- Job: the face with which a walking robot arm meets its docking port, again and again.
- Datum: port axis, z from the underside of the port; the faces meet at z = 47.
- Port: flat ring, 200 mm outside, with three lugs at 30, 150 and 270°. Each is 66 mm wide at the face and 12 mm high, with 45° flanks.
- Arm: seat at z = 66, with a centring step of 173.84 mm. M5 screws come from below at 93 mm radius, 22° to each side of 90, 210 and 330°, into threads further up.
- Load: up to 16 kN of clamp, and 484 N m of twist through the lugs.
- The arm carries two of these, so mass counts.
- 20 a year.

Repeated docking wears the face, so this ring is a piece of its own that can be changed. It is turned from 7075, milled, and nickel-plated.

It is 200 mm outside, like the port's face, and its 174 mm bore fits over the arm's step. Three notches follow the lugs with 0.1 mm of play on each side and 0.5 mm above the crest. The 45° flanks let a slightly twisted arm slide home. At 484 N m each lug pushes with about 484 / (3 × 0.09) = 1.8 kN.

The ring is 19 mm high, which leaves 6.5 mm of metal over each notch.

The screw heads sink into counterbores 6 mm deep and stay 1 mm behind the face. Between each pair of screws a curved pocket, open at the top, takes out weight and leaves 4 mm behind the face.

CAD program (OpenSCAD, mm):

```openscad
// Coupling ring.

$fn = 96;
RING_FN = 360;
eps = 0.01;

LEAD = 0.5;  // lead-in chamfers
CLEAR = 5.5;  // M5, ISO 273 medium
SINK = 9;  // for the heads
PORT_R = 100;
FACE_Z = 47;
LUG_W = 66;
LUG_H = 12;
LUG_PLAY = 0.1;
LUGS = [270, 30, 150];
HOOKS = [330, 90, 210];
RING_TOP = 66;
RING_BORE_R = 87;
TIE_BOLT_R = 93;
TIE_BOLT_Z = 53;
RING_POCKET = [93.5, 8, 26];  // radius, width and angle of the pocket between each pair of screws
RING_POCKET_Z = FACE_Z + 4;
SHELL_R = 101;

function polar(r, a) = r * [cos(a), sin(a)];

module through(d, z0, z1) {
    for (a = HOOKS, side = [-22, 22])
        rotate(a + side)
            translate([TIE_BOLT_R, 0, z0])
                cylinder(d = d, h = z1 - z0);
}

// A slot along an arc about the origin, centred on +x, with round ends.
module curved_pocket(pocket) {
    r = pocket[0];
    end_r = pocket[1] / 2;
    half = pocket[2] / 2;
    steps = 26;
    end_steps = $fn / 2;
    polygon(concat(
        [for (i = [0 : steps]) polar(r + end_r, -half + 2 * half * i / steps)],
        [for (i = [1 : end_steps - 1]) polar(r, half) + polar(end_r, half + 180 * i / end_steps)],
        [for (i = [0 : steps]) polar(r - end_r, half - 2 * half * i / steps)],
        [for (i = [1 : end_steps - 1]) polar(r, -half) + polar(end_r, 180 - half + 180 * i / end_steps)]
    ));
}

module coupling_ring() {
    wide = PORT_R - RING_BORE_R;
    high = RING_TOP - FACE_Z;
    rotate_extrude($fn = RING_FN)
        translate([RING_BORE_R, FACE_Z])
            hull() {
                translate([LEAD, 0]) square([wide - 2 * LEAD, high]);
                translate([0, LEAD]) square([wide, high - 2 * LEAD]);
            }
}

module lug_outline(play = 0) {
    half = LUG_W / 2 + play;
    high = LUG_H + 5 * play;
    polygon([
        [-half, FACE_Z - eps],
        [half, FACE_Z - eps],
        [half, FACE_Z],
        [half - high, FACE_Z + high],
        [high - half, FACE_Z + high],
        [-half, FACE_Z]
    ]);
}

difference() {
    coupling_ring();
    for (a = LUGS)
        rotate(a)
            rotate([90, 0, 90])
                linear_extrude(SHELL_R)
                    lug_outline(LUG_PLAY);
    for (a = HOOKS)
        rotate(a)
            translate([0, 0, RING_POCKET_Z])
                linear_extrude(RING_TOP - RING_POCKET_Z + eps)
                    curved_pocket(RING_POCKET);
    through(CLEAR, FACE_Z - eps, RING_TOP + eps);
    through(SINK, FACE_Z - eps, TIE_BOLT_Z);
}
```
